This piece runs round one end of a low warehouse robot and carries the rubber safety bumper and two corner lights. Heights are from the underside of the floor plate, lengths from the wheel axle.

- Follows the 4.76 mm floor plate's edge: straight sides 860 mm apart, corners of R105, an end arc of R735.
- Starts 153 mm ahead of the axle on each side.
- Backs a glued bumper 32 mm high, from 1 to 33 mm up.
- Backs a glued lens 17 mm high at each corner, its middle 45 mm up. The cover's opening for it reaches 58 mm up, and runs from 333 mm ahead of the axle round to 312 mm from the robot's middle.
- Passes a thin lead behind each light, 378 mm ahead of the axle.
- Takes kicks and slow bumps against racks.
- 600 a year.

Bumper and lights need one continuous face that follows the floor's curve, so I cut a flat strip by laser and roll it to the plan. It is 3.04 mm S235, about 1.52 m long, and is welded along the floor's edge. Mild steel rolls easily to the 105 mm corners.

The lower edge stands 1 mm above the floor's underside. This leaves a step for the weld, and the bumper covers the cut edge. Along the sides and the middle of the end the strip stops at 33 mm, level with the bumper's top.

Behind each light it rises to 63 mm, 5 mm above the cover's opening, and it overlaps the opening's ends by 8 mm or more, so nobody looks past the lens into the robot. A 6 mm hole in each raised part takes the light's lead.

CAD program (CadQuery, mm):

```python
"""Rail. Rolled round the floor's edge; it carries the bumper, and rises behind each light, where it also backs the shell.
z is measured from the ground, so the floor plate's underside is at z = 25; the wheel axle is at y = 0, and the rail's end looks to -y."""

from math import asin, cos, degrees, radians, sin
import cadquery as cq

HALF_W, HALF_L, END_R, CORNER_R = 445, 615, 750, 120
FOOT_Y = 150
NOTCH_Z = 83
NOTCH_X = 312
NOTCH_Y = -333
RAIL_INSET, RAIL_T, RAIL_TOP, RAIL_Y = 12, 3.04, 58, FOOT_Y + 3
LENS_Z = 70
BUMPER_Z = (26, 58)
RAIL_FOOT = BUMPER_Z[0]  # the bumper covers the rail's cut edges, and the weld lies in the step to the floor's underside


def polar(r, angle, centre=(0, 0)):
    return (centre[0] + r * cos(radians(angle)), centre[1] + r * sin(radians(angle)))


def corner(half_w, half_l, end_r, corner_r):
    """Centre of a plan's front right corner, and the angle from the middle at which the end's arc meets it."""
    angle = degrees(asin((half_w - corner_r) / (end_r - corner_r)))
    return polar(end_r - corner_r, angle - 90, (0, end_r - half_l)), angle


def plan(half_w, half_l, end_r, corner_r, back=0):
    """The front of a plan with straight sides, an arched end and round corners, up to y = back."""
    (cx, cy), angle = corner(half_w, half_l, end_r, corner_r)
    tx, ty = polar(corner_r, angle - 90, (cx, cy))
    mx, my = polar(corner_r, (angle - 90) / 2, (cx, cy))
    return (
        cq.Workplane("XY", origin=(0, 0, RAIL_FOOT))
        .moveTo(half_w, back)
        .lineTo(half_w, cy)
        .threePointArc((mx, my), (tx, ty))
        .threePointArc((0, -half_l), (-tx, ty))
        .threePointArc((-mx, my), (-half_w, cy))
        .lineTo(-half_w, back)
        .close()
    )


def outline(inset, back=0):
    """The body's plan, so far inside the shell's skirt."""
    return plan(HALF_W - inset, HALF_L - inset, END_R - inset, CORNER_R - inset, back)


END_CENTRE = (0, END_R - HALF_L)
RAIL_RISE = (NOTCH_Y + 8, NOTCH_X - 8, NOTCH_Z + 5)
LIGHT_LEAD = (-378, 6)  # the lead leaves from the strip's back

y, x, z = RAIL_RISE
rail = outline(RAIL_INSET, -RAIL_Y).extrude(z - RAIL_FOOT)
rail = rail.cut(outline(RAIL_INSET + RAIL_T).extrude(z - RAIL_FOOT))

# the rail stays low along the sides and across the middle of the end
top = cq.Workplane("XY", origin=(0, 0, RAIL_TOP))
sides = top.rect(2 * HALF_W, -2 * y).extrude(z)
middle = (
    top.polyline([END_CENTRE, *[polar(2 * END_R, s * degrees(asin(x / END_R)) - 90, END_CENTRE) for s in (-1, 1)]])
    .close()
    .extrude(z)
)
rail = rail.cut(sides).cut(middle)

leads = (
    cq.Workplane("YZ")
    .moveTo(LIGHT_LEAD[0], LENS_Z)
    .circle(LIGHT_LEAD[1] / 2)
    .extrude(HALF_W, both=True)
)
rail = rail.cut(leads)

result = rail
```
